I need the back half of a camera housing for a classroom robot, 2,000 a year. All sizes start where the lens axis meets the seam with the front half.

The seam outline is 42 wide and runs from 21.4 below the axis to 19.1 above, plus a crest 27 wide that rises to 20.6. The front half has spigots, 3.6 in diameter and 2 long, 11.5 either side of the axis. They carry a 1.2 thick sensor board against the seam, which your part must clamp. Tapping screws 2.2 x 9.5 with 4.2 heads go in from behind and need at least 5 of thread beyond the spigots' ends.

A 3.5 mm lead leaves to the rear, 15.9 below the axis, in a rubber relief with a 7.5 flange inside, which is cut off flat 0.5 below the lead's axis; it must go in with its plug already fitted. Expect a 20 N tug. A neck post, 4.5 x 17, enters through the floor, centred on the seam.

The lead settles the layout. With its plug fitted it can't be threaded through a hole, so the back has a notch, 5.2 mm wide, that is open to the seam and below. The relief slides in from the front, and its flange lands on a boss round the notch. A 20 N tug there bears on about 14 mm², which means only about 1.4 MPa.

The shell is moulded in ABS with 2 mm walls, and its facets lean in toward the back for draft. A solid crest would make the wall 3.5 mm thick there and invite sink marks, so it is hollowed from the seam, 1.5 mm farther up than the room beneath it, which leaves 2 mm. Two bosses press the sensor board against the front half. Their 3.85 mm sockets take the spigots' ends.

The screws sit in deep wells that bring their heads to 3.8 mm behind the seam. A 9.5 mm screw then has about 7.7 mm in the front half, and no head shows above the surface. The wells narrow from 5.2 to 4.7 mm, still wide enough for the heads. Half of the neck's slot is cut in the floor.

The part in build123d (millimetres):

```python
"""Camera rear shell. x points forward along the lens axis, y to the left, z up; the lens axis meets the seam at (3, 0, 34.4)."""

from functools import cache
from itertools import pairwise
from math import radians, tan
from build123d import *

CUT = Mode.SUBTRACT
SIDES = (1, -1)  # left, right
DRAFT = 1
HEAD_BACK = -15
SEAM_X = 3
HEAD_BOTTOM = 13
HEAD_TOP = 53.5
CREST_TOP = 55
SHELL_WALL = 2
LENS_Z = 34.4
CROWN, SHOULDER, JAW, KEEL = (SEAM_X, 15.5, HEAD_TOP), (SEAM_X, 21, 51), (SEAM_X, 21, 14.5), (SEAM_X, 19, HEAD_BOTTOM)
CREST = (SEAM_X, 13.5, CREST_TOP)
CREST_FOOT = (SEAM_X, 15, 52.5)
BACK_LINE = [(-5.5, 53.3), (-12.5, 38), (-14.5, 31), (-13.5, 21.5), (-2, 13.1)]  # x, z down the back of the head


def across(a, b):
    """The facet that runs straight across the head through two points (x, z)."""
    return (a[0], 0, a[-1]), (a[0], 1, a[-1]), (b[0], 0, b[-1])


REAR_FACETS = [*(across(a, b) for a, b in pairwise([CROWN, *BACK_LINE, KEEL])), (CROWN, SHOULDER, (-5.5, 15, 53.3)), (SHOULDER, JAW, (-14, 20.6, 30)),
               (JAW, KEEL, (-2, 18.7, 13.1)), ((2, 21, 50.6), (-12.5, 20.6, 38), (-6.3, 19, 51.6))]
REAR_CREST = [across(CREST, (0, 54.8)), (CREST, CREST_FOOT, (0, 13, 54.8)), across((0, 54.8), (-2, 53.2))]
TAPPING_CLEAR = 2.4
TAPPING_WELL = 5
SHELL_SCREWS = [(s * 11.5, LENS_Z) for s in SIDES]
SHELL_SCREW_X = -0.8
REAR_BOSS_D = 8
SPIGOT_D = 3.6
SPIGOT_L = 2
SPIGOT_PLAY = 0.25
SENSOR_BOARD_T = 1.2
LEAD_Z = 18.5
LEAD_NOTCH_W = 5.2
LEAD_BOSS_D = 8.5
LEAD_SEAT_X = -4.5
NECK_HALF = 8.5
NECK_T = 4.5
NECK_PLAY = 0.2


def block(x0, x1, y0, y1, z0, z1, mode=Mode.ADD):
    with Locations(((x0 + x1) / 2, (y0 + y1) / 2, (z0 + z1) / 2)):
        Box(abs(x1 - x0), abs(y1 - y0), abs(z1 - z0), mode=mode)


def rods(d, z0, z1, spots=((0, 0),), mode=Mode.ADD, on=Plane.XY):
    with Locations([on * Pos(x, y, (z0 + z1) / 2) for x, y in spots]):
        Cylinder(d / 2, abs(z1 - z0), mode=mode)


def cones(d, z0, z1, spots=((0, 0),), mode=Mode.ADD, on=Plane.XY):
    """Drafted pins: d across at z0, narrowing toward z1."""
    ends = d / 2, d / 2 - abs(z1 - z0) * tan(radians(DRAFT))
    with Locations([on * Pos(x, y, (z0 + z1) / 2) for x, y in spots]):
        Cone(*(ends if z1 > z0 else ends[::-1]), abs(z1 - z0), mode=mode)


def faceted(facets, inset=0, x=(-20, 40), z=(0, 60), inside=(0, 0, LENS_Z)):
    """The left half of a body that is bounded by facets, each moved inward by inset."""
    with BuildPart() as body:
        block(*x, 0, 30, *z)
        for corners in facets:
            a, b, c = map(Vector, corners)
            normal = (b - a).cross(c - a).normalized()
            outward = normal if normal.dot(a - Vector(inside)) > 0 else -normal
            split(bisect_by=Plane(a - outward * inset, z_dir=outward), keep=Keep.BOTTOM)
    return body.part


def whole(*halves):
    with BuildPart() as body:
        for half in halves:
            add(half)
        mirror(about=Plane.XZ)
    return body.part


def neck_slot():
    block(SEAM_X - (NECK_T + NECK_PLAY) / 2, SEAM_X + (NECK_T + NECK_PLAY) / 2, -NECK_HALF - NECK_PLAY, NECK_HALF + NECK_PLAY, 0, HEAD_BOTTOM + SHELL_WALL + 0.5, CUT)


@cache
def rear_shell_skin():
    with BuildPart() as skin:
        add(whole(faceted(REAR_FACETS, x=(-20, SEAM_X)), faceted(REAR_CREST, x=(-20, SEAM_X), z=(CREST_FOOT[2], 60))))
        cones(TAPPING_WELL + 0.2, HEAD_BACK, SHELL_SCREW_X, SHELL_SCREWS, CUT, Plane.YZ)  # wells of the screws
    return skin.part


def lead_notch(play=0):
    """Round at its top, open below, and drafted from the seam back."""
    with BuildPart() as notch:
        with BuildSketch(Plane.YZ.offset(SEAM_X)):
            SlotCenterPoint((0, HEAD_BOTTOM), (0, LEAD_Z), LEAD_NOTCH_W - play)
        extrude(amount=HEAD_BACK - SEAM_X, taper=DRAFT)
    return notch.part


seat = SEAM_X - SENSOR_BOARD_T
with BuildPart() as room:
    add(whole(faceted(REAR_FACETS, SHELL_WALL, (-20, SEAM_X)),
              faceted(REAR_CREST, SHELL_WALL, (-20, SEAM_X), (CREST_FOOT[2] - SHELL_WALL, 60))))  # the crest is hollow too, against sink marks
    cones(REAR_BOSS_D, HEAD_BACK, seat, SHELL_SCREWS, CUT, Plane.YZ)  # bosses
    cones(LEAD_BOSS_D, HEAD_BACK, LEAD_SEAT_X, [(0, LEAD_Z)], CUT, Plane.YZ)
with BuildPart() as shell:
    add(rear_shell_skin())
    add(room.part, mode=CUT)
    rods(SPIGOT_D + SPIGOT_PLAY, SEAM_X - SPIGOT_L - SPIGOT_PLAY, seat, SHELL_SCREWS, CUT, Plane.YZ)
    rods(TAPPING_CLEAR, SHELL_SCREW_X, seat, SHELL_SCREWS, CUT, Plane.YZ)
    add(lead_notch(), mode=CUT)
    neck_slot()

result = shell.part
```
